At the top of a serving robot's column one plate joins two uprights and carries both the highest tray and the screen head. Heights are from the tray's underside.
- Uprights: steel tubes, 20 mm wide, 2 mm wall, centres 48 mm apart, ending 8 mm below the datum. The plate is welded to their rear faces.
- Tray bracket: bears on the plate down to 58 mm below. M6 x 12 screws at ±16 mm from the middle, 18 and 46 mm below; its back is 4.5 to 5 mm thick there.
- Head bracket: 4 mm thick. M5 x 12 screws at ±16 mm, 11 and 26 mm above.
- Loads: 44 N m from the tray, tipping rearward, and a 100 N push on the screen, 153 mm above.
- Screws go in from behind; nothing can be held inside the tubes.
- 1,500 a year.

With no access for nuts, the threads must be in the plate itself, and that sets its thickness. An M6 x 12 screw passes the bracket's back and reaches about 7.5 mm in. At 8 mm the plate holds all of that thread and keeps the screw off the tube behind.

The plate is 56 mm wide and 92 mm high, from 60 mm below the datum to 32 above. It covers 14 mm of each upright and leaves 6 mm of tube outside its edge for a weld.

Only the upper part stands free, above the tubes. A 100 N push acts 142 mm above the lower M5 holes; across the 46 mm of plate left beside them that is 14.2 N m / 491 mm³ = 29 MPa. The tray pulls each upper M6 screw with about 500 N. Neither is hard on S235.

It is laser-cut, then drilled and tapped in a jig: four M6 and four M5.

The model, in build123d:

```python
"""Top plate, drawn flat: y is the height from the tray's underside, and z = 0 lies on the tubes. TRAY_Z and SPINE_SCREWS give heights above the floor."""

from build123d import *

MOUNT, MOUNT_T, TOP_MOUNT_RISE = (56, 56), 8, 36
TRAY_Z = (556, 750, 944)
BRACKET_H = 58
BRACKET_SCREWS = [(s * 16, z) for z in (-18, -46) for s in (1, -1)]
SPINE_SCREWS = [(s * 16, z) for z in (955, 970) for s in (1, -1)]


def holes(points, d):
    """Holes in the sketch that is being drawn."""
    with Locations(*points):
        Circle(d / 2, mode=Mode.SUBTRACT)


rise = TOP_MOUNT_RISE
head_screws = SPINE_SCREWS

with BuildPart() as plate:
    with BuildSketch():
        with Locations((0, -BRACKET_H - 2)):
            RectangleRounded(MOUNT[0], MOUNT[1] + rise, 4, align=(Align.CENTER, Align.MIN))
        holes(BRACKET_SCREWS, 6)  # M6
        if head_screws:
            holes([(y, z - TRAY_Z[-1]) for y, z in head_screws], 5)  # M5
    extrude(amount=MOUNT_T)

result = plate.part
```
